- Shifts the free end of a swinging drive shaft 5.8 mm fore and aft, as a cam tells it, so that one wheel of a pool cleaner reverses.
- x is outward from the machine's middle; y is to the rear from the shaft's axis in its forward position.
- Shaft: 11 mm journal from x = 93 to 110.3, where its pinion begins. It pivots at x = -26 and tilts up to 2.5°. In its forward position the pinion, when stalled, presses it rearward with 25.7 N.
- Cam roller: 12 mm, 7.4 mm wide, centred at x = 92, on a headed 4 mm steel pin, 18 mm long, at y = 36.7.
- Two springs, 5.2 mm inside, at x = 90.3, 11.3 mm above and below the axis. They push rearward, 46 N together, from a wall at y = -21.
- Housing: open outward at x = 108.5, inner wall at x = 86.5, 31 mm high inside.
- Wet, sandy, ungreased; the springs press for years.
- 20,000 a year.

The springs never let go, so creep is the main risk: the roller must stay square to its cam. A 2.5 mm rib ties the shaft's eye to the roller pin's boss, and the boss ends just beside the roller. From the roller's middle to its press fit the pin overhangs 6 mm and bends at 46 × 6 / 6.3 = 44 MPa. The stalled pinion adds 25.7 N, which makes 71.7 × 6 / 6.3 = 68 MPa; steel carries that easily.

The eye is 11.4 mm with a land 9 mm long. Tilted 2.5°, the journal needs 9 × tan 2.5° = 0.39 mm of play; the land gives 0.4 in its middle and 0.49 at its ends. A 14 mm land would bind. The eye sits 0.18 mm forward of the shaft's axis, so that under load the play is taken up and the shaft stands where it should.

The body is a hollow frame 30.4 mm high, which slides in the housing with 0.3 mm above and below. Flat pegs, 4.7 mm wide, guide the springs and grip their last coils.

It is injection moulded in acetal, for sliding without grease, and drawn along the shaft. Only the spring pegs lie across that draw, and the wall outward of them leans 0.2 mm against it, so a slide that draws forward must form them. The roller's pin is pressed into a 3.9 mm hole.

The model, in CadQuery:

```python
"""Cam follower. Carries the free end of the drive shaft in a round eye, whose play lets the shaft tilt. Here y is measured from the wheel axis, so the shaft's axis in its forward position lies at y = -71.25."""

from math import radians, tan
import cadquery as cq

WALL = 2.5
DRAFT = 0.7
TOOTH_DRAFT = 0.55
GUIDE_HALF = 15.5
MODULE = 1.25
DRIVE_TEETH = 10
IDLER_TEETH = 23
COUPLING_TEETH = 30
PINION_TEETH = 10
RING_TEETH = 124
SHAFT_Y = -MODULE * (RING_TEETH - PINION_TEETH) / 2
IDLER_Y = [SHAFT_Y + MODULE * ((COUPLING_TEETH + IDLER_TEETH) / 2 + k * IDLER_TEETH) for k in (1, 0)]
TURBINE_Y = IDLER_Y[0] + MODULE * (IDLER_TEETH + DRIVE_TEETH) / 2
LEAD_IN = 0.5
PINION_X = (110.3, 126)
FOLLOWER_X, FOLLOWER_Y, EYE_LAND, EYE_D = (87, 107.5), (-74, -43.5), (99.5, 108.5), 11.4
CAM_PLAY, TRACER_PLAY, EYE_PLAY = 0.11, 0.11, 0.18
CAM_R = 40
CAM_X = (88, 96)
TRACER_D = 12
TRACER_PIN = 4
TRACER_PIN_L = 18
CAM_Y = TURBINE_Y + CAM_PLAY
TRACER_X, TRACER_Y = CAM_X[0] - 0.2, CAM_Y - CAM_R - TRACER_D / 2
TRACER_PIN_Y, EYE_Y = TRACER_Y + TRACER_PLAY, SHAFT_Y - EYE_PLAY
SPRING_X = 90.3
SPRING_Z = 11.3
SPRING_PEG = 10


def inward(x, y=0, z=0):
    """A workplane that faces -x, with z to its right and y up."""
    return cq.Workplane("ZY", origin=(x, y, z))


def outward(x, y=0, z=0):
    """A workplane that faces +x."""
    return cq.Workplane("YZ", origin=(x, y, z))


(inner, outer), thrust = FOLLOWER_X, PINION_X[0] - 0.6
eye, tip = EYE_D / 2, FOLLOWER_Y[0] - SPRING_PEG
width, height, middle = 2 * (GUIDE_HALF - 0.3), FOLLOWER_Y[1] - FOLLOWER_Y[0], sum(FOLLOWER_Y) / 2
wall = WALL + 0.2

# frame, open towards the wheel
frame = cq.Sketch().rect(width, height).vertices().fillet(1)
pocket = cq.Sketch().rect(width - 2 * wall, height - 2 * wall).vertices().fillet(0.4)
follower = inward(outer, middle).placeSketch(frame).extrude(outer - inner, taper=DRAFT)
follower = follower.cut(
    inward(outer - 3, middle).placeSketch(pocket).extrude(outer - inner - 2, taper=-DRAFT)
)

# eye
eye_r = eye + WALL + 0.2
follower = follower.union(
    inward(outer, EYE_Y).circle(eye_r).extrude(outer - EYE_LAND[0] + 2, taper=DRAFT)
).union(
    outward(outer, EYE_Y).circle(eye_r).extrude(thrust - outer, taper=DRAFT)
)

# arm and boss for the roller's pin
root, end = FOLLOWER_Y[1] - 1, TRACER_PIN_Y + 4.6
arm = (
    cq.Sketch()
    .polygon([(-7, root), (-4.2, end), (4.2, end), (7, root), (-7, root)])
    .vertices(">Y")
    .fillet(4)
)
follower = follower.union(inward(outer).placeSketch(arm).extrude(3, taper=1))
follower = follower.union(
    inward(outer - 1, TRACER_PIN_Y).circle(8.2 / 2).extrude(outer - 1 - CAM_X[1] - 0.2, taper=DRAFT)
)

# a rib from eye to pin keeps the roller square under the springs
rib = (EYE_Y + eye + 1, TRACER_PIN_Y - 3)
follower = follower.union(
    inward(outer - 1, sum(rib) / 2)
    .rect(WALL / 2 * 2, rib[1] - rib[0])
    .extrude(outer - 1 - CAM_X[1] - 0.5, taper=DRAFT)
)

# hole for the pin, with a lead-in
follower = follower.cut(
    outward(CAM_X[1], TRACER_PIN_Y)
    .circle((TRACER_PIN - 0.1) / 2)
    .extrude(TRACER_X + TRACER_PIN_L - CAM_X[1])
).cut(
    outward(CAM_X[1], TRACER_PIN_Y).circle((TRACER_PIN + 0.2) / 2).extrude(2, taper=4)
)

# guides a spring, and grips its last coil
side = [(2.37, FOLLOWER_Y[0] + 1), (2.25, tip + 2), (1.4, tip)]
blade = side + [(-z, y) for z, y in reversed(side)]
for z in (-SPRING_Z, SPRING_Z):
    follower = follower.union(
        inward(SPRING_X, 0, z).polyline(blade).close().extrude(1.1, both=True)
    )

# bore of the eye, narrowest in the middle of its land
lean = (EYE_LAND[1] - EYE_LAND[0]) / 2 * tan(radians(TOOTH_DRAFT))
bore = [
    (inner - 1, 0),
    (inner - 1, eye + 1),
    (EYE_LAND[0] - 2, eye + 0.5),
    (EYE_LAND[0], eye + lean),
    (sum(EYE_LAND) / 2, eye),
    (EYE_LAND[1], eye + lean),
    (thrust, eye + LEAD_IN),
    (thrust, 0),
]
follower = follower.cut(
    cq.Workplane("XY", origin=(0, EYE_Y, 0))
    .polyline(bore)
    .close()
    .revolve(360, (0, 0, 0), (1, 0, 0))
)

result = follower
```
